Return wheel for a toothed belt, 9 mm wide, that drives a robot's long axis. We build 300 a year.

Distances are forward from the beam that carries the axle:
- The belt's middle is at 11 mm. The drive pulley at the other end is 30.1 mm in diameter, and both runs must stay parallel because a clamp travels along one of them.
- The axle is an M5 screw with two 625 bearings (5 x 16 x 5). A spacer bears on the rear inner ring at 7.5 mm; its neck, 7.5 mm in diameter, reaches back to 3 mm from the beam, where it widens to 12.
- The carriage passes at 27 mm, and the screw's head takes 5 mm in front of the bearings.
- The belt's anchor comes to 22.5 mm from the axle.

Each run pulls with up to 60 N. Speed is 250 rpm, in clean dry air.

Parallel runs fix the track. The belt's teeth, 0.75 mm high, sink into the pulley's grooves but stand on this smooth track, so it is 1.5 mm smaller than the pulley: 28.6 mm. At the pulley's own 30.1 it would lift each run by 0.75 mm at this end, and the runs wouldn't be parallel. It is 10.6 wide between two 1.2 mm rims, which gives the belt 0.8 mm on each side. The rims are 38 mm in diameter, so they stand 4.7 mm above the track and stay 3.5 mm from the passing anchor.

The wheel is turned from 6061 bar. Track and bearing seat are cut in one chucking, so they run true to each other. The load, 120 N on two bearings, is light for both.

Both bearings go in from the front, into one bore 10 deep and 0.01 under size, against a 3 mm shoulder at the back. The shoulder's hole is 13.5 mm: it touches only the outer ring, and the spacer's neck passes through to the inner one.

That puts the wheel from 4.5 to 17.5 mm off the beam, with the belt in its middle and 1.5 mm to the spacer's wide end.

CAD program (FreeCAD, mm):

```python
"""X idler. z = 0 is its open front face, 17.5 mm off the beam; z runs back toward the beam."""

import math
import FreeCAD as App
import Part
from FreeCAD import Vector

BEARING_PRESS = 0.01
LEAD_IN = 0.5
BELT_PITCH, BELT_TOOTH = 2, 0.75  # tooth: its height
X_TEETH = 48
X_PULLEY_D = round(X_TEETH * BELT_PITCH / math.pi - 0.5, 1)
X_IDLER, IDLER_RIM, IDLER_SHOULDER = (38, 13, 16, 10), 1.2, 2.5  # idler: flange, width, bearing bore and its depth


def turned(profile):
    """Revolves (diameter, z) corners about z."""
    points = [Vector(d / 2, 0, z) for d, z in profile]
    face = Part.Face(Part.makePolygon(points + points[:1]))
    return face.revolve(Vector(0, 0, 0), Vector(0, 0, 1), 360)


def make_idler(d, flange_d, width, bore, depth):
    """A flanged wheel on two bearings that stop on its shoulder."""
    rim, shoulder = IDLER_RIM, bore - IDLER_SHOULDER
    return turned([(bore + 2 * LEAD_IN, 0), (flange_d, 0), (flange_d, rim), (d, rim), (d, width - rim), (flange_d, width - rim), (flange_d, width),
                   (shoulder, width), (shoulder, depth), (bore - BEARING_PRESS, depth), (bore - BEARING_PRESS, LEAD_IN)])


result = make_idler(X_PULLEY_D - 2 * BELT_TOOTH, *X_IDLER)  # the belt's teeth stand on the smooth track
Part.show(result)
```
